Inside the wrist end of a robot's forearm, one piece must tie the tube to the first wrist joint and yet let the whole wrist be removed from outside. The joint's face is the datum. It has a 54 mm centring recess 4 mm deep, eight M3 threads on a 64 mm circle, 7.5 mm deep, that need 6 mm of engagement, and a 3 mm pin on that circle, midway between two threads and standing 3 mm proud. The tube starts at the same face; its bore is 72 mm for the first 19 mm and 70 mm beyond. Eight M4 × 10 countersunk screws pass through its 4 mm wall, 9.5 mm from the face and in line with the pin or at 45° steps from it. A harness with its plugs passes through the middle. An emergency stop loads the connection with about 70 Nm. The yearly quantity is 500.

The piece is a thick ring with axial holes for the joint and radial threads for the tube. I turn it from 6061 hollow bar, then drill and tap it.

Its body is Ø71.94, a sliding fit in the 72 mm tube, and a Ø53.92 spigot 3 mm high centres it on the joint. The body is 18.5 mm long, so a stock M3 × 25 screw reaches 6.5 mm into the joint, where 6 mm is required. The radial M4 threads lie 9.5 mm from the joint's face, in line with the tube's holes and close to mid-thickness. They are 7.5 mm deep and fall between the axial holes, so the two sets never meet. The body stops 0.5 mm short of the tube's shoulder. At 19 mm it would have no room there, and a small error in either length would hold the tube off the joint's face; the gap allows for 0.2 mm in each.

Eight M3 screws at 3 kN carry 8 × 3,000 × 0.15 × 0.032 = 115 Nm by friction, against 70. The 48 mm bore leaves the harness room and still keeps metal behind the radial threads. The pin hole is 3.5 mm deep, so the pin cannot hold the faces apart.

CAD program (FreeCAD, mm):

```python
"""Forearm flange."""

import math
import FreeCAD as App
import Part
from FreeCAD import Vector

LINK_SLIP = 0.08  # off the spigot's diameter, for play in the joint's recess
BOND = 0.06  # off the body's diameter, for a sliding fit in the tube; this seat is not bonded
LEAD = 0.5  # lead-in chamfer
PILOT_H = 3
PITCH = {2.5: 0.45, 3: 0.5, 4: 0.7, 5: 0.8, 6: 1, 8: 1.25, 12: 1, 14: 1, 16: 1.5, 17: 1}
TAP_DRILL = {2.5: 2.05, 3: 2.5, 4: 3.3, 5: 4.2, 6: 5, 8: 6.8, 12: 11, 14: 13, 16: 14.5}
CLEAR = {2.5: 2.9, 3: 3.4, 4: 4.5, 5: 5.5, 6: 6.6, 8: 9}
PILOT = 54
OUT_PCD, OUT_N = 64, 8
DOWEL = 3
FOREARM_BORE = 72
END_FLANGE_L, END_FLANGE_BORE = 18.5, 48  # the body stops 0.5 short of the tube's shoulder
WRIST_SCREW = (4, 10)
WRIST_SCREWS = 8
WRIST_SCREW_Z = 9.5  # from the joint's face, as the tube's holes


def polar(r, angle):
    return r * math.cos(math.radians(angle)), r * math.sin(math.radians(angle))


def circle_of(pcd, count, start=0.0):
    return [polar(pcd / 2, start + 360 * k / count) for k in range(count)]


def corners(section):
    """(radius, z) of each corner of a section that is given as (diameter, z) or (diameter, z, chamfer)."""
    points, out = [Vector(p[0] / 2, p[1], 0) for p in section], []
    for k, (p, given) in enumerate(zip(points, section)):
        beside = (points[k - 1], points[(k + 1) % len(points)])
        out += [p + (q - p).normalize() * given[2] for q in beside] if len(given) > 2 else [p]
    return [(p.x, p.y) for p in out]


def half(section):
    """The face that is revolved about z."""
    points = [Vector(r, 0, z) for r, z in corners(section)]
    return Part.Face(Part.makePolygon(points + points[:1]))


def end_flange_section():
    spigot, plug = PILOT - LINK_SLIP, FOREARM_BORE - BOND
    return [(END_FLANGE_BORE, -PILOT_H, LEAD), (spigot, -PILOT_H, LEAD), (spigot, 0), (plug, 0, 0.3), (plug, END_FLANGE_L, LEAD), (END_FLANGE_BORE, END_FLANGE_L, LEAD)]


def end_flange_holes():
    up = Vector(0, 0, 1)
    holes = [Part.makeCylinder(CLEAR[3] / 2, END_FLANGE_L, Vector(x, y, 0), up)
             for x, y in circle_of(OUT_PCD, OUT_N, 180 / OUT_N)]

    # Reamed dowel hole, with the drill's end below it
    spot, depth = Vector(OUT_PCD / 2, 0, 0), DOWEL + 0.5
    holes.append(Part.makeCylinder(DOWEL / 2, depth, spot, up))
    holes.append(Part.makeCylinder((DOWEL - 0.2) / 2, depth + 0.6, spot, up))

    # The wrist comes off the forearm by these screws.
    d, depth = WRIST_SCREW[0], 7.5
    for x, y in circle_of(FOREARM_BORE, WRIST_SCREWS):
        spot, inward = Vector(x, y, WRIST_SCREW_Z), Vector(-x, -y, 0)
        holes.append(Part.makeCylinder(d / 2, depth, spot, inward))
        holes.append(Part.makeCylinder(TAP_DRILL[d] / 2, depth + 2 * PITCH[d], spot, inward))
    return holes


def make_forearm_flange():
    flange = half(end_flange_section()).revolve(Vector(0, 0, 0), Vector(0, 0, 1), 360)
    for hole in end_flange_holes():
        flange = flange.cut(hole)
    return flange


result = make_forearm_flange()
Part.show(result)
```
